Design the seat that joins a bought caster to a carrier's welded steel frame. Origin: the caster's swivel axis, at the top of its plate; x points to the carrier's end, y to its side. The caster plate is 135 x 110 mm, with four M10 screws on 105 x 80 put in from below. A frame web stands at y = -112 and reaches x = 72. Another stands at y = 60 and ends at x = 25, where a 6 mm cross beam rests on the seat. A scanner's flat back, 86 mm wide, faces the seat squarely along the 45° diagonal between x and y, 95 mm from the axis and at the same height. Between the two, parallel to that back, stands a 1.5 mm sheet of the lower cover, its inner face 85.7 mm from the axis; the cover lifts off upward. The wheel trails by 35 mm and carries up to 5.9 kN. The frame also stands on these four seats while it is welded and milled. 1,200 a year.

The caster's load has to reach two webs 172 mm apart, so the pad is a flat plate that fills the gap and is welded to both. It is laser-cut S355, 10 mm thick and 147 mm long, just longer than the caster plate.

The worst place is the row of screw holes on the inner side, with the wheel trailing that way. The moment there is 3.26 kN x 72 mm = 235 Nm on 127 mm of remaining width: 235,000 / 2,117 mm³ = 111 MPa, a third of yield. Ten millimetres also gives the M10 screws a thread one diameter long, so nobody has to hold nuts above.

A square outer corner would run nearly 8 mm into the cover's sheet. Cutting it back by 14 mm each way would leave only 2.2 mm. That is too little: a welded frame and a welded cover can each be out by a millimetre or two, and then the cover rubs or won't go on. So the corner is cut back by 22 mm each way, which leaves nearly 8. The caster's own plate below, its corners rounded to 14 mm, then comes nearest to the sheet, at 4.9 mm. The plate is the same from both faces, so turned over it serves the other side of the carrier.

The model, in OpenSCAD:

```openscad
// Caster pad. Turned over for the other side. The frame is welded and milled standing on these four.

$fn = 96;

WEB_T = 6;
PAD_T = 10;
INNER_Y = 232;
OUTER_Y = 410;
CASTER_X = 560;
CASTER_Y = 350;
CASTER_HOLES = [105, 80];
CASTER_PAD_X = [485, 632];
CASTER_PAD_CUT = 22;

function corners(x, y) = [[x, y], [-x, y], [-x, -y], [x, -y]];

CASTER_SCREWS = corners(CASTER_HOLES[0] / 2, CASTER_HOLES[1] / 2);

module holes(d, at) {
    for (p = at)
        translate(p) circle(d = d);
}

module outline() {
    x0 = CASTER_PAD_X[0] - CASTER_X;
    x1 = CASTER_PAD_X[1] - CASTER_X;
    y0 = INNER_Y + WEB_T - CASTER_Y;
    y1 = OUTER_Y - CASTER_Y;

    polygon([
        [x0, y0],
        [x1, y0],
        [x1, y1 - CASTER_PAD_CUT],
        [x1 - CASTER_PAD_CUT, y1],
        [x0, y1]
    ]);
}

module pad() {
    linear_extrude(height = PAD_T)
        difference() {
            outline();
            holes(10, CASTER_SCREWS);
        }
}

pad();
```
